An electrical box on a mower needs its rear side closed against rain and dust. The side walls' inner faces are 727 mm apart. Taking the lower rear corner of the box as datum, the 1.5 mm floor sheet begins 16 mm in front of it, and the upper edge lies 218 mm higher and 13 mm further back. There the lip of a removable control panel lies against the inside, held by two M8 bolts 20 mm below the edge and 245 mm either side of the middle. A battery tray stands 10 mm in front of the wall. Loads are handling and the panel's weight; 300 boxes are built a year.

Loads are small, so the wall only has to be tight, flat and easy to weld. I use the floor's thickness, 1.5 mm DC01, which folds cleanly and welds edge to edge with its neighbours.

The piece has one bend. A 16 mm flange at the bottom reaches the floor sheet, so that seam lies on the flat floor and not in the corner. The flange also keeps the 727 mm long lower edge straight. The wall leans back by 3.4°, so the bend leaves an inside angle of about 93°.

Two 9 mm holes take the panel's M8 bolts, with enough play for welding errors. The panel slopes down to this wall and its lip goes inside, so the lap opens upward, and bare it would let rain that runs off the panel seep into the box along all 727 mm. Once the panel is bolted on, a 3 mm bead of neutral silicone is therefore laid from outside along the wall's whole upper edge, in the groove under the panel's bend. Inside the lap it would be wiped off, as the lip slides down the wall. The bead is cut to take the panel off, and laid anew afterwards. The wall has no other holes, as each would let rain in. Outline and holes are laser-cut in the flat before bending, and the finished box is powder-coated.

The model, in CadQuery:

```python
"""Rear wall. x runs forward from the mower's rear axle, y to the left from its middle, z up from the ground; the box's lower rear corner lies at x = -298, z = 210."""

from math import atan2, cos, degrees, radians, sin
import cadquery as cq

RIGHT, LEFT = -1, 1
SIDES = (RIGHT, LEFT)
CLEAR = {3: 3.4, 4: 4.5, 5: 5.5, 6: 6.6, 8: 9, 10: 11}


def toward(point, length, angle):
    return point[0] + length * cos(radians(angle)), point[1] + length * sin(radians(angle))


def heading(a, b):
    return degrees(atan2(b[1] - a[1], b[0] - a[0]))


BOX_FLOOR = 210
BOX_Y = 365
BOX_T = 1.5
BOX_HEEL = (-298, BOX_FLOOR)
BOX_KNEE = (-311, 428)
BOX_LEAN = heading(BOX_HEEL, BOX_KNEE)
TUB_Y = BOX_Y - BOX_T
PANEL_BOLT_Y = 245
PANEL_BOLT_DROP = 20


def beside(points, distance):
    """The line that runs at this distance to the left of a line of corners."""
    ways = [heading(a, b) for a, b in zip(points, points[1:])]
    turns = [((b - a + 180) % 360 - 180) / 2 for a, b in zip(ways[:1] + ways, ways + ways[-1:])]
    return [toward(p, distance / cos(radians(turn)), way + turn + 90) for p, way, turn in zip(points, ways[:1] + ways, turns)]


REAR = cq.Plane(
    origin=(BOX_KNEE[0], 0, BOX_KNEE[1]),
    xDir=(cos(radians(BOX_LEAN)), 0, sin(radians(BOX_LEAN))),
    normal=(-sin(radians(BOX_LEAN)), 0, cos(radians(BOX_LEAN))),
)
FLOOR_SEAM = (BOX_HEEL[0] + 16, BOX_FLOOR)

outside = [BOX_KNEE, BOX_HEEL, FLOOR_SEAM]
inside = beside(outside, BOX_T)

part = (
    cq.Workplane("XZ")
    .polyline(outside + inside[::-1])
    .close()
    .extrude(TUB_Y, both=True)
    .edges(cq.selectors.NearestToPointSelector((BOX_HEEL[0], 0, BOX_HEEL[1])))
    .fillet(2 * BOX_T)
    .edges(cq.selectors.NearestToPointSelector((inside[1][0], 0, inside[1][1])))
    .fillet(BOX_T)
)

# Only the panel's bolts pass through the wall; a bead of silicone along its upper edge seals it to the panel
part = (
    part.copyWorkplane(cq.Workplane(REAR))
    .pushPoints([(-PANEL_BOLT_DROP, s * PANEL_BOLT_Y) for s in SIDES])
    .circle(CLEAR[8] / 2)
    .cutBlind(-BOX_T)
)

result = part
```
